Two floor-sweeping rollers, 30 mm apart, are driven in opposite directions at 1,200 rpm from one end of their housing, and this part closes that end and holds the drive. Taken rearward and up from the front roller's axis, there are idlers at (7.3, 13.6) and (22.7, 13.6), a reduction gear at (3.2, 24.9) and, on the housing's side, a 27.7 mm motor at (-5.8, 40.5) with a 10 mm nose and two M2.5 holes 16 mm apart; the idlers and the reduction gear turn on 2.5 mm pins, and the hubs of the rollers' own gears run in 10 x 12 x 6 mm bronze bushes. The gears reach 13.3 mm out from the housing's end face, which spans -17.5 to 47.5 and -7 to 18 and takes two 2.2 mm screws at (-10, 16) and (40, 16); the rollers' felt washers begin 5 mm inside that face, and the floor is 14 mm below the axis; dust must stay out, a jam puts 0.35 N m on a roller, and 200,000 are made a year.

A jam loads the teeth with 0.35 N m / 7.7 mm = 45 N, so the gear centres must not spread. I put all of them, the bushes and the motor's seat in one PC-ABS moulding. Its 2 mm plate is both the housing's end wall and the gearbox's floor.

Bosses 15.4 mm across reach 5 mm into the housing and take the pressed bushes, with 1.7 mm of wall round them. The idlers' pins are pressed 4.8 mm deep, since they are held at this end only. The reduction gear's pin sits in a blind socket and is shut in by the cover.

Walls rise to 13.7 mm in an outline drawn close round the gears, which keeps the dust out and the grease near the teeth. Two screws hold the case on the housing; three bosses take the cover. Everything draws along the shafts, so the mould parts at the plate and needs no slide.

CAD program (build123d, mm):

```python
"""Brush gear case. x runs rearward, y up from the floor and z out from the housing's end face; the front roller's axis is at (-36, 14).

The pins and teeth in it are greased for life, with a silicone grease that PC-ABS stands.
"""

from math import acos, atan2, cos, degrees, hypot, radians, sin, sqrt
from build123d import *

SIDES = (1, -1)  # left, right
THIN = 2.0
DRAFT = 0.6
COVE = 0.8
PILOT = 2.3
BOSS = 6.4
PILOT_S, CLEAR_S, BOSS_S = 1.75, 2.6, 5.2  # for 2.2 thread-forming screws
PILOT_DEPTH = 9
SEAT = 0.991
PINION, SHIFT = 12, 0.35
STAGES = ((0.5, 48), (0.6, 48), (0.7, 44))  # module and teeth of large gears; here the second is the reduction gear's, and the idlers have the third's module: 7.3 to 1 from motor to roller
SPAN = [m * (PINION + z) / 2 for m, z in STAGES]
CASE_DEPTH = 13.7
GEAR_PIN = 2.5
GEAR_PIN_Z = (-0.6, 15.4)
ROLLER_D = 28
ROLLERS_Y = (-36, -6)
ROLLER_Z, NIP_Y = ROLLER_D / 2, sum(ROLLERS_Y) / 2
HOUSING_Y = (-53.5, 11.5)
HOUSING_Z = (7, 32)
IDLER, IDLER_MODULE = 22, STAGES[2][0]
IDLER_SPAN = IDLER * IDLER_MODULE
IDLER_Z = ROLLER_Z + sqrt(IDLER_SPAN**2 - (NIP_Y - IDLER_SPAN / 2 - ROLLERS_Y[0]) ** 2)
IDLERS = [(NIP_Y - IDLER_SPAN / 2, IDLER_Z), (NIP_Y + IDLER_SPAN / 2, IDLER_Z)]
REDUCER_ANGLE, BRUSH_MOTOR_ANGLE = 110, 120
BRUSH_CASE_SCREWS, BRUSH_COVER_SCREWS = [(-46, 30), (4, 30)], [(-21, 10), (-52, 39), (-21, 55)]


def polar(r, angle, at=(0, 0)):
    return at[0] + r * cos(radians(angle)), at[1] + r * sin(radians(angle))


def filled(wire):
    """The face within a closed line, looking up."""
    face = Face(wire)
    return face if face.normal_at().Z > 0 else -face


def outline(points, r=0):
    """A polygon; r, or a point's third figure, rounds its corners."""
    face = filled(Wire.make_polygon([p[:2] for p in points]))
    for p in points:
        if radius := p[2] if len(p) > 2 else r:
            face = face.fillet_2d(radius, [face.vertices().sort_by_distance((p[0], p[1], 0))[0]])
    return face


def rect(x0, x1, y0, y1, r=0, grow=0):
    x0, x1, y0, y1 = min(x0, x1) - grow, max(x0, x1) + grow, min(y0, y1) - grow, max(y0, y1) + grow
    return outline([(x0, y0), (x1, y0), (x1, y1), (x0, y1)], r)


def disc(d, at=(0, 0)):
    return Face(Wire.make_circle(d / 2, Plane((at[0], at[1], 0))))


def hull(*circles):
    """The outline drawn tight round circles (x, y, r), given anticlockwise."""
    ways = [degrees(atan2(b[1] - a[1], b[0] - a[0]) - acos((a[2] - b[2]) / hypot(b[0] - a[0], b[1] - a[1]))) for a, b in zip(circles, circles[1:] + circles[:1])]
    edges = []
    for k, (c, after) in enumerate(zip(circles, circles[1:] + circles[:1])):
        turn = (ways[k] - ways[k - 1]) % 360
        edges += [Edge.make_three_point_arc(*(polar(c[2], ways[k] - f * turn, c) for f in (1, 0.5, 0))), Edge.make_line(polar(c[2], ways[k], c), polar(after[2], ways[k], after))]
    return filled(Wire(edges))


def prism(sketch, z0, z1, draft=DRAFT):
    """The sketch extruded from z0 to z1; it narrows on the way by the draft."""
    solid = Solid.extrude(sketch.face().moved(Pos(0, 0, z0)), (0, 0, z1 - z0))
    sides = [f for f in solid.faces() if abs(f.normal_at().Z) < 0.5]
    return solid.draft(sides, Plane((0, 0, z0), z_dir=(0, 0, z1 - z0)), draft) if draft else solid


def rounded(solid, z, r):
    """The solid with the rim of its end at z rounded."""
    return solid.fillet(r, solid.edges().filter_by_position(Axis.Z, z - 0.01, z + 0.01))


def rod(d, z0, z1, at=(0, 0), draft=0):
    return prism(disc(d, at), z0, z1, draft)


def turned(profile, at=(0, 0), start=0, sweep=360):
    """The profile (radius, z) revolved about an upright axis."""
    return Pos(*at) * Rot(0, 0, start) * Solid.revolve(Plane.XZ * outline(profile), sweep, Axis.Z)


def boss(at, top, root, d=BOSS):
    return rod(d, top, root, at, -DRAFT)


def pilot(at, top, way=-1, d=PILOT, depth=PILOT_DEPTH):
    return rod(d + 0.06, top, top + way * depth, at, 0.5)


def cut(*features):
    add(features, mode=Mode.SUBTRACT)


def pin_sockets(points, face, end, way):
    """Features of the blind sockets in a gear case or its cover, between which the pins are shut in."""
    add([rod(4.6, face + way * THIN, end + way * 1.4, p, 1) for p in points])
    cut(*(rod(GEAR_PIN + 0.06, face, end + way * 0.2, p) for p in points))


REDUCER = polar(IDLER_MODULE * (IDLER + PINION + SHIFT) / 2, REDUCER_ANGLE, IDLERS[0])  # spread by the sum of the two gears' shifts
BRUSH_MOTOR = polar(SPAN[1], BRUSH_MOTOR_ANGLE, REDUCER)
ROLLER_AXES = [(y, ROLLER_Z) for y in ROLLERS_Y]


def brush_case_outline(inset=0):
    return hull(*((*p, r - inset) for p, r in ((ROLLER_AXES[0], 10.9), (ROLLER_AXES[1], 10.9), (IDLERS[1], 12.5), (BRUSH_MOTOR, 14.6))))


BRUSH_MOTOR_PITCH, ROLLER_BUSH = 16, (12, 10, 6)  # the M2.5 holes of a 385 motor; a sintered bush
BRUSH_MOTOR_SCREWS = [polar(BRUSH_MOTOR_PITCH / 2, BRUSH_MOTOR_ANGLE + s * 90, BRUSH_MOTOR) for s in SIDES]


def brush_case_walls(inset=0):
    return (brush_case_outline(inset) + disc(35.4 - 2 * inset, REDUCER)).face()


with BuildPart() as part:
    add([prism(brush_case_walls() + rect(*HOUSING_Y, HOUSING_Z[0], HOUSING_Z[1] + 1.5, 3) + [disc(BOSS_S + 1, p) for p in BRUSH_COVER_SCREWS], 0, THIN, 1), prism(brush_case_walls(0.15), THIN, CASE_DEPTH, 0.8)])
    cut(rounded(prism(brush_case_walls(THIN), THIN, CASE_DEPTH, -0.5), THIN, COVE))
    add([*(boss(p, CASE_DEPTH, THIN, BOSS_S) for p in BRUSH_COVER_SCREWS), *(rod(15.4, 0, -5, p, DRAFT) for p in ROLLER_AXES), *(rod(5, 0, -2.8, p, 2) for p in IDLERS)])
    cut(*(turned([(0, THIN), (6.3, THIN), (6, THIN - 0.4), (5.95, THIN - ROLLER_BUSH[2]), (5.15, THIN - ROLLER_BUSH[2]), (5.15, -5), (0, -5)], p) for p in ROLLER_AXES), *(rod(GEAR_PIN * SEAT, -2.8, THIN, p) for p in IDLERS), rod(10.1, 0, THIN, BRUSH_MOTOR))
    cut(*(rod(2.8, 0, THIN, p) for p in BRUSH_MOTOR_SCREWS), *(rod(CLEAR_S, 0, THIN, p) for p in BRUSH_CASE_SCREWS), *(pilot(p, CASE_DEPTH, d=PILOT_S, depth=11) for p in BRUSH_COVER_SCREWS))
    pin_sockets([REDUCER], THIN, GEAR_PIN_Z[0], -1)

result = part.part
```
